- Carries the magnet ring that reads a robot joint's output angle.
- Datum: a step on the output tube, z = 0, z toward the rear. A shim of about 0.3 mm lies on the step.
- Tube: 14.97 mm beyond the step. The part must come off again for service.
- Magnet ring: 20 x 34 x 1 mm, bonded on. The read head's face is at z = 5.6; the gap to the ring must be 0.4 mm.
- Circuit board: z = 6.5 to 8.1, with a 20 mm hole round this part. It is fitted afterwards.
- A motor hub turns round the part at up to 3,000 rpm: bore 30 mm up to z = 2.6, then 35.5 mm.
- A bearing starts at z = 10.
- Before the board is on, a key can reach in from the side between z = 5.5 and 10.5.
- 600 a year.

The ring must run true and at the right height, yet the part has to come off. So it slides on the tube with a 15 mm bore, rests on the shim, and is held by two M2 set screws 120 degrees apart, which draw it against the tube's far side.

The screws sit at z = 7.2. The sleeve is 19 mm outside, so its 2 mm wall hides a 2 mm screw completely and passes the board's hole with 0.5 mm all round.

A 34 mm flange, 1.2 mm thick, carries the ring at z = 4.2. The ring's face is then at 5.2, which gives the 0.4 mm gap. The flange clears the motor hub's step by 0.4 mm.

Bore and ring seat are turned in one chucking, so they are concentric. Stainless 303 takes small threads well and hardly disturbs the magnet ring's field.

The model, in CadQuery:

```python
"""Output encoder hub. The tube's step, z = 0 in the brief, lies at z = 72 here; +z is toward the rear in both."""

import cadquery as cq

GLUE_GAP = 0.04
EDGE = 0.3
TUBE_STEP = 72
TUBE_END_D = 15
OUTPUT_RING = (20, 34)
RING_SEAT_Z = 76.2
MAGNET_RING_T = 1
SHIM_T = 0.3
MOTOR_DISH_Z = 74.6
HUB_ROOM = 0.4
OUTPUT_HUB_D, OUTPUT_HUB_Z, OUTPUT_HUB_END = 19, TUBE_STEP + SHIM_T, 81
SET_SCREW, SET_SCREW_Z, SET_SCREW_ANGLES = (2, 2), 79.2, (60, 300)  # a key reaches them from the side, before the board is on
RING_FACE_Z = RING_SEAT_Z + MAGNET_RING_T
OUTPUT_HUB_PROFILE = [
    (TUBE_END_D / 2, OUTPUT_HUB_Z),
    (OUTPUT_HUB_D / 2, OUTPUT_HUB_Z),
    (OUTPUT_HUB_D / 2, MOTOR_DISH_Z + HUB_ROOM),
    (OUTPUT_RING[1] / 2, MOTOR_DISH_Z + HUB_ROOM),
    (OUTPUT_RING[1] / 2, RING_SEAT_Z),
    ((OUTPUT_RING[0] - GLUE_GAP) / 2, RING_SEAT_Z),
    ((OUTPUT_RING[0] - GLUE_GAP) / 2, RING_FACE_Z),
    (OUTPUT_HUB_D / 2, RING_FACE_Z),
    (OUTPUT_HUB_D / 2, OUTPUT_HUB_END),
    (TUBE_END_D / 2, OUTPUT_HUB_END),
]

hub = (
    cq.Workplane("XZ")
    .polyline(OUTPUT_HUB_PROFILE)
    .close()
    .revolve(360, (0, 0, 0), (0, 1, 0))
    .faces("<Z")
    .edges()
    .chamfer(EDGE)
    .faces(">Z")
    .edges(cq.selectors.RadiusNthSelector(-1))
    .chamfer(EDGE)
)

set_screw_hole = (
    cq.Workplane("YZ", origin=(OUTPUT_HUB_D / 4, 0, SET_SCREW_Z))
    .circle(SET_SCREW[0] / 2)
    .extrude(OUTPUT_HUB_D / 4)
)
for angle in SET_SCREW_ANGLES:
    hub = hub.cut(set_screw_hole.rotate((0, 0, 0), (0, 0, 1), angle))

result = hub
```
